Four of these clamp a motor's front bracket, aluminium frame and rear bracket together; 24,000 a year.

- Datum: the front mounting face, which must stay flat against the machine.
- Head end: a counterbore 12 mm wide with its floor at 8.5, and a spring washer 1.6 thick on that floor.
- The way through: holes of 6.6 mm.
- Far end: an M6 thread in die-cast aluminium, from 207 to 218. Nothing may stand out beyond 218, where a gasket lies.
- Load: the parts behind the front joint weigh 12 kg, centred 100 mm behind it. A belt on the shaft adds up to 140 N across at the rear bearing, 191 mm behind that joint. The joints must stay shut on their O-rings.
- In service everything warms by 80 K, and the aluminium grows more than steel.

Weight and belt together pull on the worst bolt with less than 300 N. Heat is the real load: 198 mm of aluminium outgrows the steel by about 0.18 mm, which adds up to 4.2 kN in a 5.35 mm shank. Class 8.8 yields at 20.1 mm² × 640 MPa = 12.9 kN, so a bolt tightened to 6 kN stays safe at about 10 kN when hot.

I head it cold from 23MnB4 wire, roll the thread and harden it. The shank stays at the rolling diameter, which saves a reducing step and makes the bolt a little springier.

At 210 mm under the head it ends at 216.9, with 9.9 mm in the aluminium thread and 1.1 short of the gasket's face. The 20 mm of thread covers that with some to spare. The head is 10 across and 6 high, so it lies 0.9 below the mounting face. A 5 mm hexagon socket drives it, as a spanner wouldn't fit into the counterbore.

The part in FreeCAD (millimetres):

```python
"""Through bolt. An M6 socket screw longer than the frame, with its shank at the rolling diameter.

z = 0 is the underside of the head, 6.9 behind the mounting face. The shank runs toward -z, which is rearward in the motor.
"""

import math

import FreeCAD as App
import Part
from FreeCAD import Vector

LEAD_IN = 0.5
BOLT_L, BOLT_THREAD_L, BOLT_SHANK, BOLT_HEAD_D, BOLT_HEAD_H, BOLT_KEY, BOLT_SOCKET = 210, 20, 5.35, 10, 6, 5, 3.3  # M6


def polygon(points):
    """A closed face through 3D points."""
    return Part.Face(Part.makePolygon(points + points[:1]))


def section(points):
    """Half of a round piece, through (radius, z)."""
    return polygon([Vector(r, 0, z) for r, z in points])


shank, head = BOLT_SHANK / 2, BOLT_HEAD_D / 2
bolt = section([(0, -BOLT_L), (6 / 2, -BOLT_L), (6 / 2, BOLT_THREAD_L - BOLT_L), (shank, BOLT_THREAD_L - BOLT_L), (shank, 0), (head, 0),
                (head, BOLT_HEAD_H - LEAD_IN), (head - LEAD_IN, BOLT_HEAD_H), (0, BOLT_HEAD_H)]).revolve(Vector(0, 0, 0), Vector(0, 0, 1), 360)

key_radius = BOLT_KEY / 2 / math.cos(math.radians(30))
corners = [math.radians(60 * i) for i in range(6)]
socket = polygon([Vector(key_radius * math.cos(a), key_radius * math.sin(a), BOLT_HEAD_H) for a in corners])
bolt = bolt.cut(socket.extrude(Vector(0, 0, -BOLT_SOCKET)))

result = bolt
Part.show(result)
```
